Job: keep two ball bearings apart on the swivel post of a camera dolly's wheel bogie, so that tightening the post doesn't load the balls.

The post is Ø15 and stands upright. Measured up from the underside of the lower bearing, that bearing fills 0 to 9 mm and the upper one 41 to 50 mm. Their outer rings sit against housing shoulders at 9 and 41 mm. Inner rings are 15 mm bore and 20.4 mm outside. Between the bearings the housing bore is 27 mm.

The post clamps the stack of inner rings with about 10 kN. The bogie swivels ±6°, outdoors, and damp can get in. Quantity is 120 a year.

All the clamping force has to pass from one inner ring to the other through this part, and nothing may touch the outer rings or the housing. That makes it a plain sleeve.

Its length is 32 mm, equal to the distance between the housing shoulders. A shorter one would let the post squeeze the inner rings together and preload the balls.

The outside is 20 mm, just inside the 20.4 mm rings, so it bears on solid ring and stays 3.5 mm clear of the housing. The 15.1 mm bore slips over the post. With 0.3 mm chamfers the end faces keep 102 mm², so 10 kN gives 98 MPa. Stainless steel 303 carries that and doesn't rust in a joint that is rarely opened. It is turned from bright bar and parted off.

The part in FreeCAD (millimetres):

```python
"""Pivot spacer. z = 0 is its lower end, 9 mm above the underside of the lower bearing."""

import FreeCAD as App
import Part
from FreeCAD import Vector

RAIL_D = 35
RAIL_Z = 40
TREAD_D = 95.4
TYRE_GIVE = 0.2  # under the dolly's weight
AXLE_Z = RAIL_Z + RAIL_D / 2 + TREAD_D / 2 - TYRE_GIVE
B6002 = (15, 20.4, 32, 9)
SHOULDER_D = 20
BLOCK_TOP = 45
BLOCK_BOSS = 3
DECK_TOP = 215
DECK_T = 12
DECK_LOW = DECK_TOP - DECK_T
POST_LOW = AXLE_Z + BLOCK_TOP + BLOCK_BOSS


def tube(bore, d, z0, z1, edge=0.3):
    base = Vector(0, 0, z0)
    body = Part.makeCylinder(d / 2, z1 - z0, base).cut(Part.makeCylinder(bore / 2, z1 - z0, base))
    rims = [e for e in body.Edges if isinstance(e.Curve, Part.Circle)]
    return body.makeChamfer(edge, rims)


def make_pivot_spacer():
    return tube(B6002[0] + 0.1, SHOULDER_D, 0, DECK_LOW - POST_LOW - 2 * B6002[3])  # between the inner rings, so that the post doesn't clamp through the balls


result = make_pivot_spacer()
Part.show(result)
```
